At each end of an actuator's carriage a rubber wiper needs a stiff back. This part gives it one and closes the plastic end cap behind it. Quantity: 8,000 a year.

Measure from the screw's axis. The cap's outer face reaches from 13 mm below to 10.5 mm above. M2 screws pass at ±15.5 mm, 3 up, and in the middle, 10.7 down; an M3 grease fitting passes at 11.5 mm, 7 up. Spring wires of 0.5 mm lie flush in the cap's face; their upright hooks, out to 18.45 mm, must be shut in. Side seals pass through at ±18.7 mm, 1.6 up, 1.2 mm high and 1 mm deep.

The rail's walls are at ±19.9 mm and its floor 14 mm down; the screw is 10 mm across. The wiper's lips must centre the part on rail and screw before its screws are tightened. At the end of travel a stop presses on it with 680 N.

A flat part in this number is a stamping: 1 mm DC01, pierced and then blanked. It is phosphated black and coated with a bonding agent, so that rubber bonds to it.

The plate is 37.4 mm wide. That covers the hooks by 0.25 mm and leaves 1.2 mm to each wall for the wiper's lips. It follows the cap from 13 mm below the axis to 10.5 mm above, so it stays 1 mm off the rail's floor. The 11.4 mm bore leaves 0.7 mm round the screw.

Holes of 2.4 mm for the M2 screws, and 3.4 mm for the grease fitting, let the plate float 0.2 mm each way until the lips have centred it. Notches in both sides, 1 mm deep and 1.2 mm high, let the side seals through. The stop's force passes through the plate into the cap behind it.

The part in CadQuery (millimetres):

```python
"""Seal plate."""

import cadquery as cq

METRIC = {2: (0.4, 1.6, 2.4), 2.5: (0.45, 2.05, 2.9), 3: (0.5, 2.5, 3.4), 4: (0.7, 3.3, 4.5), 5: (0.8, 4.2, 5.5)}
BLOCK_W = 37.4
BLOCK_BOTTOM = -13
CAP_SCREWS = [(15.5, 3), (-15.5, 3), (0, -10.7)]
CAP_M = 2
CAP_TOP = 10.5
CAP_R = 1.5
PORT_Y = 11.5
PORT_Z = 7
PORT_M = 3
PLATE_T, PLATE_BORE = 1, 11.4
SIDE_Z = 1.6
SIDE_W = 1.2
SIDE_DEPTH = 1


def both(y, z):
    return [(y, z), (-y, z)]


plate = (
    cq.Workplane("YZ")
    .moveTo(0, (CAP_TOP + BLOCK_BOTTOM) / 2)
    .rect(BLOCK_W, CAP_TOP - BLOCK_BOTTOM)
    .extrude(PLATE_T)
    .edges("|X")
    .fillet(CAP_R)
    .copyWorkplane(cq.Workplane("YZ"))
    .circle(PLATE_BORE / 2)
    .cutBlind(PLATE_T)
    .copyWorkplane(cq.Workplane("YZ"))
    .pushPoints(both(BLOCK_W / 2, SIDE_Z))
    .rect(2 * SIDE_DEPTH, SIDE_W)
    .cutBlind(PLATE_T)
    .copyWorkplane(cq.Workplane("YZ"))
    .pushPoints(CAP_SCREWS)
    .circle(METRIC[CAP_M][2] / 2)
    .cutBlind(PLATE_T)
    .copyWorkplane(cq.Workplane("YZ"))
    .pushPoints([(PORT_Y, PORT_Z)])
    .circle(METRIC[PORT_M][2] / 2)
    .cutBlind(PLATE_T)
)

result = plate
```
